When a rail robot hits its end stop at 13 m/s², its 6 kg battery tries to tip, and this part has to hold it down. The battery is 100 mm long in the direction of travel, 260 mm wide and 150 mm high; M4 screws go down into threads 144 mm to each side of its middle, level with its underside, and two plugs stand out from one end face with a 34 mm gap between them, centred. Foam pads 3 mm thick go on top of the battery, 110 mm to each side of its middle, the battery is changed through doors at both ends of its width, the air is damp, and 200 are required per year.

The tipping load is small: (78 N x 75 mm − 59 N x 50 mm) / 50 mm = 58 N upward. Flat bar of stainless 304, 25 x 2 mm, is ample. With the load on pads near the corners, the top bends with 29 N x 21 mm, or 37 MPa.

The 25 mm width passes between the plugs with 4.5 mm to spare on each side, so the battery can be unplugged with the strap in place.

The bar is bent four times to a hat, 262 mm wide and 152.1 mm high inside. That leaves 1 mm at each end of the battery, and 2.1 mm above it for the 3 mm pads. They are squeezed by 0.9 mm, which takes up the tolerance of the battery and stops rattling.

Each foot is turned outward and has a 4.5 mm hole over the thread, so each screw faces its own door. Bent bar needs no tool of its own, and only two holes are drilled.

The model, in OpenSCAD:

```openscad
// Battery strap.

$fn = 96;
eps = 0.01;

PLATE = 2;
CLEAR_4 = 4.5;
BATTERY_SIZE = [100, 260, 150];
STRAP_W = 25;
STRAP_FOOT = 22;
STRAP_BOLT_Y = BATTERY_SIZE[1] / 2 + 14;
STRAP_H = BATTERY_SIZE[2] + 2.1;

y = BATTERY_SIZE[1] / 2 + 1;
foot = BATTERY_SIZE[1] / 2 + STRAP_FOOT;
radius = PLATE;  // inside of each bend

function reverse(list) = [for (i = [len(list) - 1 : -1 : 0]) list[i]];

function arc(centre, r, from, to, steps = $fn / 4) =
    [for (i = [0 : steps])
        let (a = from + (to - from) * i / steps)
        centre + r * [cos(a), sin(a)]];

// One face of the bent sheet, t away from the face against the battery.
function face(t) =
    let (half = concat(
        [[-foot, t]],
        arc([-y - radius - PLATE, radius + PLATE], radius + PLATE - t, -90, 0),
        arc([-y + radius, STRAP_H - radius], radius + t, 180, 90)
    ))
    concat(half, [for (p = reverse(half)) [-p[0], p[1]]]);

// Section of a bent sheet
module folded() {
    polygon(concat(face(0), reverse(face(PLATE))));
}

module bore(d, z0, z1) {
    translate([0, 0, z0 - eps])
        cylinder(d = d, h = z1 - z0 + 2 * eps);
}

difference() {
    rotate([90, 0, 90])
        linear_extrude(STRAP_W, center = true)
            folded();
    for (a = [-1, 1])
        translate([0, a * STRAP_BOLT_Y, 0])
            bore(CLEAR_4, 0, PLATE);
}
```
